We need a bearing housing for the levers that raise a mower's cutting deck. It is welded into a 6 mm steel side plate, through a 22 mm hole. Measure from the plate's outer face.

A 15 mm steel sleeve, 44 mm long, turns in your part, from 2.5 mm outside the datum to 41.5 mm inside. A lever is clamped to its inner end, and a second lever or a washer to its outer end. The sleeve runs in two plastic bushes, one from each end: 17 mm outside, 12 mm long, with flanges 23 mm across and 1 mm thick.

The levers swing through 60° at a few degrees a second. An actuator pushes with 1.5 kN at mid-sleeve. If the deck jams, 0.65 kN also acts square to that, 56 mm inside the datum. Expect wet grass and dust, and no regular greasing. Yearly need: 1,600.

Two bushes spread as far apart as the levers allow keep the sleeve from tilting. The sleeve is 44 mm long and the two flanges take 2 mm. Leaving 1 mm of end play makes the housing 41 mm long.

It is turned from S235 bar, which welds readily to the plate. A spigot of 21.9 mm enters the 22 mm hole, and the 26 mm body stops against the plate's inner face, so the part sets its own depth and squareness. The spigot is 7 mm long and stands 1 mm proud outside.

The finished 17 mm bore leaves a wall of 4.5 mm in the body. Welding heat distorts a bore, so this one is turned to 16.7 mm and reamed to 17 mm after welding. Turned to 17 mm at once, it would leave the reamer nothing to cut. Small chamfers at both ends lead the bushes in; they are turned 0.65 mm deep, so that 0.5 mm is left after reaming. With the deck jammed, the inner bush takes 750 N of the push and 650 × 52 / 31 = 1,090 N from the deck. Together that is 1,320 N, or 7 MPa on 15 × 12 mm.

The model, in OpenSCAD:

```openscad
// Pivot boss. Welded into a side plate; carries two flanged bushes. z = 0 is the spigot's outer end, 1 mm outside the plate's outer face; the boss runs inward along -z

$fn = 96;

BOSS_D = 26;
BOSS_L = 41;
SPIGOT_D = 22;
SPIGOT_L = 7;
BUSH_D = 17;
REAM_STOCK = 0.3;  // on the bore's diameter; it is reamed to BUSH_D after welding

bore = (BUSH_D - REAM_STOCK) / 2;
spigot = SPIGOT_D / 2 - 0.05;
body = BOSS_D / 2;
lead = 0.5 + REAM_STOCK / 2;  // 0.5 is left after reaming

rotate_extrude()
    polygon([
        [bore + lead, 0],
        [spigot - 0.5, 0],
        [spigot, -0.5],
        [spigot, -SPIGOT_L],
        [body, -SPIGOT_L],
        [body, 0.5 - BOSS_L],
        [body - 0.5, -BOSS_L],
        [bore + lead, -BOSS_L],
        [bore, lead - BOSS_L],
        [bore, -lead]
    ]);
```
